A service robot's two driven wheels ride on a sprung steel arm that swings under the base plate. This part carries one end of the arm's pivot.

- Pivot axis: level, 75 mm below the plate's underside.
- Bearing: a bought polymer bush, 12 mm outside and 6 mm long over all, with an 18 × 1 mm flange toward the arm.
- The arm's cheek stands 1.4 mm inside the hanger's inner face. The pin's circlip sits 13.7 mm outside the cheek.
- Plate: two M5 threads, 52 mm apart fore and aft, centred over the pivot and 7.4 mm outside the cheek.
- The bent cheek may stand up to 1 mm off its nominal place, either way.
- Load: 200 N up or down when someone leans on the robot, and 80 N fore and aft from the wheels.
- The arm must come out downward, with the hangers on it.
- 300 a year.

The hanger must reach 75 mm down, hold a bush square and forgive a bent cheek. A milled block of 6061 aluminium does this in one piece, with the 12 mm seat reamed and its inner edge chamfered 0.5 mm for the bush.

The body is 12 mm thick, which fits between the bush's flange and the circlip. It is 26 mm wide, leaving 7 mm of metal round the seat. Thrust of 80 N over 60 mm gives 4.8 N m at the root; on a 12 × 26 mm section that is under 4 MPa, so stiffness and room for the bush set the size.

At the top, ears 66 mm long and 8 mm thick spread fore and aft, the way the thrust acts. Their screws go in from below, so the arm drops out with its hangers. The holes are slots, 5.5 × 7.5 mm, long along the pivot: each hanger slides up to its own cheek before it is tightened. The 7 mm fillets stop short of the screws' 10 mm washers.

The model, in CadQuery:

```python
"""Pivot hanger. Its ears are screwed from below, so that the arm drops out with its hangers. x is up from the pivot's axis to the base plate, z outward along the pivot from the hanger's inner face."""

import cadquery as cq

SIDES = (1, -1)  # the two screws, fore and aft of the pivot
CLEAR = {2: 2.4, 3: 3.4, 4: 4.5, 5: 5.5, 6: 6.6}  # clearance holes for screws
PIVOT_Z = 50
HANGER_T = 12
HANGER_W = 26
HANGER_SLOT = CLEAR[5] + 2
HANGER_EARS, HANGER_FILLET, HANGER_SCREWS = (66, 8), 7, 52
BUSH_OD = 12
EDGE = 0.5  # lead-in chamfers
BASE_Z = 125
HANGER_HOLES = [(side * HANGER_SCREWS / 2, 0) for side in SIDES]

top = BASE_Z - PIVOT_Z
ear_width, ear_t = HANGER_EARS
neck = top - ear_t
hanger = (
    cq.Workplane("XY")
    .moveTo(0, -HANGER_W / 2)
    .lineTo(neck, -HANGER_W / 2)
    .lineTo(neck, -ear_width / 2)
    .lineTo(top, -ear_width / 2)
    .lineTo(top, ear_width / 2)
    .lineTo(neck, ear_width / 2)
    .lineTo(neck, HANGER_W / 2)
    .lineTo(0, HANGER_W / 2)
    .threePointArc((-HANGER_W / 2, 0), (0, -HANGER_W / 2))
    .close()
    .extrude(HANGER_T)
)
# the inner corners, where the ears meet the web
hanger = hanger.edges("|Z").edges(
    cq.selectors.BoxSelector((neck - 1, -HANGER_W / 2 - 1, 0), (neck + 1, HANGER_W / 2 + 1, HANGER_T))
).fillet(HANGER_FILLET)
hanger = hanger.faces(">Z").workplane(origin=(0, 0, HANGER_T)).hole(BUSH_OD)
hanger = hanger.faces("<Z").edges(cq.selectors.RadiusNthSelector(0)).chamfer(EDGE)

slots = (
    cq.Workplane("YZ", origin=(top, 0, HANGER_T / 2))
    .pushPoints(HANGER_HOLES)
    .slot2D(HANGER_SLOT, CLEAR[5], 90)
    .extrude(-top)
)

result = hanger.cut(slots)
```
